The motor room in a robot's wrist is shut by a flat lid, and this piece seals it against hosing, and to IP67 against dust and half an hour under 1 m of water. The lid is screwed down metal to metal by four M6 screws outside the seal.

Round the opening, which is 116 mm square with 10 mm corners, runs a milled recess 4 mm deep. Its outer edge is 130 mm square with 17 mm corners. So the seal has a floor 7 mm wide, and the gap is always 4 mm, however hard the screws are tightened. The lid comes off whenever the motor is changed, and the seal must spring back or be cheap to replace. 250 a year, plus spares.

The lid's seat fixes the gap, so the squeeze depends on the seal's thickness alone. Closed-cell foam 6 mm thick in a 4 mm gap is pressed by a third. It follows a thin lid between its four screws, where harder rubber would lift it.

The ring is 129 mm square outside with 16.5 mm corners. That leaves 0.5 mm to the recess's edge, so it drops in without being stretched. Inside it is 112 mm square and reaches 2 mm over the opening, so the floor is covered right to its inner edge. The strip is 8.5 mm wide.

It is laser cut from sheet in one piece, without a joint that could leak. No tool is needed, so spares can be cut as they are ordered.

The part in build123d (millimetres):

```python
"""Tilt gasket."""

import math
from types import SimpleNamespace
from build123d import *

SLIP = 0.05
PRESS = 0.03
FOAM = 6
FOAM_PLAY = 0.5


def chained(corners, at):
    """A face from corners, each a point or the start, middle and end of an arc, joined by straight lines."""
    edges, points = [], [point for corner in corners for point in corner]
    if sum(a.cross(b).Z for a, b in zip(points, points[1:] + points[:1])) < 0:
        corners = [corner[::-1] for corner in corners[::-1]]
    for corner, following in zip(corners, corners[1:] + corners[:1]):
        if len(corner) == 3:
            edges.append(Edge.make_three_point_arc(*corner))
        if (corner[-1] - following[0]).length > 1e-6:
            edges.append(Edge.make_line(corner[-1], following[0]))
    return at * Face(Wire(edges))


def rounded(points, at=Plane.XY):
    """A polygon through (u, v) or (u, v, corner radius)."""
    corners = []
    for k, point in enumerate(points):
        here, radius = Vector(*point[:2]), point[2] if len(point) > 2 else 0
        back, ahead = ((Vector(*points[(k + step) % len(points)][:2]) - here).normalized() for step in (-1, 1))
        half = math.radians(back.get_angle(ahead)) / 2
        leg, middle = radius / math.tan(half), (back + ahead).normalized() * (radius / math.sin(half) - radius)
        corners.append((here + back * leg, here + middle, here + ahead * leg) if radius else (here,))
    return chained(corners, at)


def oblong(u0, u1, v0, v1, radius=0, at=Plane.XY):
    return rounded([(u0, v0, radius), (u1, v0, radius), (u1, v1, radius), (u0, v1, radius)], at)


SMALL = SimpleNamespace(
    name="Small", flats=112, square=112, corners=150 - SLIP, plate=16, spigot=80, bolt_circle=132, bolt=6, tie=4, tie_hole=4.8, tie_circle=108, tie_length=160, cover_screw=35,
    stator=96, air_gap=58, stack=(37, 117), winding=12, rotor_bore=26, stator_pin=(5, 10), housing_end=159, shield_end=171, end=199, roof=4,
    drive_bearing="6204-2RS", tail_bearing="6202-2RS", seal=(20, 35, 7), drive_z=7, tail_z=156, nose=18, nose_z=-22, shank=12, shank_length=26, pin=4, pin_z=-15,
    brake=72, brake_length=24, brake_bore=18, brake_fit=PRESS, brake_circle=60, brake_screw=(4, 25), resolver=37, resolver_bore=10, resolver_z=(174, 190), boss=48,
    lead_hole=8, lead_r=41, plug=(14, 28, 19), outlet=26, outlet_z=184, collar=(30, 1.5), gland_squeeze=1, gland_bead=4, cable=8, torque=9.3, kilowatts=2.6, amps=7, plug_amps=23, brake_torque=16, brake_watts=14,
    grams=dict(stator=2900, rotor=1150, brake=620, disc=50, hub=40, resolver=80, resolver_rotor=30))
TILT_RECESS = 7


def motor_room(grow, at=Plane.XY):
    """Motor 6 passes it with its flange, so that it is changed through the lid."""
    half = SMALL.square / 2 + 2 + grow
    return oblong(-half, half, -half, half, 10 + grow, at)


face = motor_room(TILT_RECESS - FOAM_PLAY) - motor_room(-2)

with BuildPart() as part:
    extrude(face, FOAM)

result = part.part
```
